This is the slewing floor of a demolition machine; arm lugs, posts and rear wall bracket are welded on top. From the slew axis (x forward, y left, mm):

- below, a slew ring of 358 diameter to be centred, with twelve M10 screws on a 334 circle, first at 15°;
- slew motor at (-70, -70): 82.55 pilot, two M12 screws 106.4 apart along the 315° direction;
- hoses through a 76 grommet at the centre; gear greasing at (-128, 0);
- M10: guards (310, ±165 and ±262), power pack (-110 and -250, 75 and 265; 8, 170);
- M8: valves (-310 and -10, -200 and -144), tank (-332; -262, -110, -27), cooler (-374; 110, 250).

The arm's foot dips through the front middle, 76 either side, back to x = 295. Tank and motor need air from below. The arm's moment is 2.9 kN m. Width limit 660; 150 a year.

One flat plate can be floor, bearing seat and gear mounting together. I laser-cut it from 15 mm S355: that gives the M12 motor screws 14 mm of thread, and the 2.9 kN m puts only about 2.9 kN on the worst ring screw (4 x 2,900 / (12 x 0.334)).

It is 790 mm long, 600 wide at the rear and 572 at the front. A slot 156 mm wide, cut back to x = 255, lets the arm's foot through with 2 mm at each side of its pin.

Welding the lugs on warps the plate. So the ring's seat is milled afterwards, 2 mm deep into the underside, and its rim centres the ring with 0.05 mm of play on the radius. The motor's hole is milled in the same set-up, which sets the distance between pinion and ring.

Openings under tank and motor let air in. Two more near the front corners let dirt fall out.

The part in CadQuery (millimetres):

```python
"""Deck plate."""

import math
import cadquery as cq

MODULE = 3
RING_TEETH = 85
PINION_TEETH = 19
SEAT_DEPTH, SEAT_W, SEAT_PLAY = 2, 34, 0.05  # the ring's seat is milled after welding, and its rim centres the ring
RING_R = 179
RING_OUT_BOLTS = 167
PINION_R, PINION_ANGLE = MODULE * (RING_TEETH - PINION_TEETH) / 2, 225
HOSE_HOLE_D = 76
MESH_NIPPLE = (-128, 0)
SAE_A_PILOT = 82.55
SAE_A_BOLTS = 106.4
MOTOR_SEAT_D = SAE_A_PILOT + 0.03
DECK_T = 15
DECK_REAR = -460
DECK_FRONT = 330
DECK_Y_REAR = 300
DECK_Y_FRONT = 286
GUARD_BOLTS = ((310, 165), (310, 262))
FOOT_LUG_Y = 80
TANK_BOLTS = [(-332, y) for y in (-262, -110, -27)]
MOTOR_AT = (-40, 170)
MOTOR_FEET = [(x, y) for x in (-70, -210) for y in (-95, 95)]
BUFFER_AT = (48, 0)
COOLER_BOLTS = ((-374, 110), (-374, 250))
BANK_AT = (-160, -172)
BANK_BOLTS = [(x, y) for x in (-150, 150) for y in (-28, 28)]


def polar(radius, angle, about=(0, 0)):
    return about[0] + radius * math.cos(math.radians(angle)), about[1] + radius * math.sin(math.radians(angle))


def bolt_circle(radius, count, first=0, about=(0, 0)):
    return [polar(radius, first + 360 * k / count, about) for k in range(count)]


def oblong(xs, ys, radius):
    """A block as thick as the deck, with rounded corners."""
    return (
        cq.Workplane("XY")
        .center(sum(xs) / 2, sum(ys) / 2)
        .rect(xs[1] - xs[0], ys[1] - ys[0])
        .extrude(DECK_T)
        .edges("|Z")
        .fillet(radius)
    )


def ring_seat(radius, z):
    """The seat of a slew ring, milled from z up."""
    return cq.Workplane("XY", origin=(0, 0, z)).circle(radius + SEAT_PLAY).circle(radius - SEAT_W).extrude(SEAT_DEPTH)


PINION_AT = polar(PINION_R, PINION_ANGLE)
SLEW_MOTOR_BOLTS = bolt_circle(SAE_A_BOLTS / 2, 2, 90 + PINION_ANGLE, PINION_AT)


def from_point(origin, points):
    return [(origin[0] + x, origin[1] + y) for x, y in points]


def deck_blank():
    notch = FOOT_LUG_Y - 2
    notch_rear = 255
    half = [(DECK_REAR, DECK_Y_REAR), (DECK_FRONT, DECK_Y_FRONT), (DECK_FRONT, notch), (notch_rear, notch)]
    deck = (
        cq.Workplane("XY")
        .polyline(half + [(x, -y) for x, y in reversed(half)])
        .close()
        .extrude(DECK_T)
    )
    deck = deck.edges("|Z").filter(lambda e: abs(e.Center().x - notch_rear) < 1).fillet(15)
    deck = (
        deck.edges("|Z")
        .filter(lambda e: e.Center().x > DECK_FRONT - 1 and abs(e.Center().y) > DECK_Y_FRONT - 1)
        .fillet(3)
    )
    deck = (
        deck.faces(">Z")
        .workplane(origin=(0, 0, DECK_T))
        .pushPoints([(0, 0)])
        .hole(HOSE_HOLE_D)
        .pushPoints([PINION_AT])
        .hole(MOTOR_SEAT_D)
        .pushPoints(SLEW_MOTOR_BOLTS)
        .hole(12)
        .pushPoints(bolt_circle(RING_OUT_BOLTS, 12, 15))
        .hole(11)
        .pushPoints([(x, hand * y) for x, y in GUARD_BOLTS for hand in (-1, 1)])
        .hole(10)
        .pushPoints(from_point(MOTOR_AT, [*MOTOR_FEET, BUFFER_AT]))
        .hole(10)
        .pushPoints([*from_point(BANK_AT, BANK_BOLTS), *TANK_BOLTS, *COOLER_BOLTS])
        .hole(8)
        .pushPoints([MESH_NIPPLE])
        .hole(6)
    )
    for xs, ys in (((-428, -358), (-262, 14)), ((-345, -195), (108, 232))):
        deck = deck.cut(oblong(xs, ys, 25))  # air for the tank and the motor
    for ys in ((-262, -178), (178, 262)):
        deck = deck.cut(oblong((190, 282), ys, 30))  # dirt falls out here
    return deck


def make_deck_plate():
    return deck_blank().cut(ring_seat(RING_R, 0))


result = make_deck_plate()
```
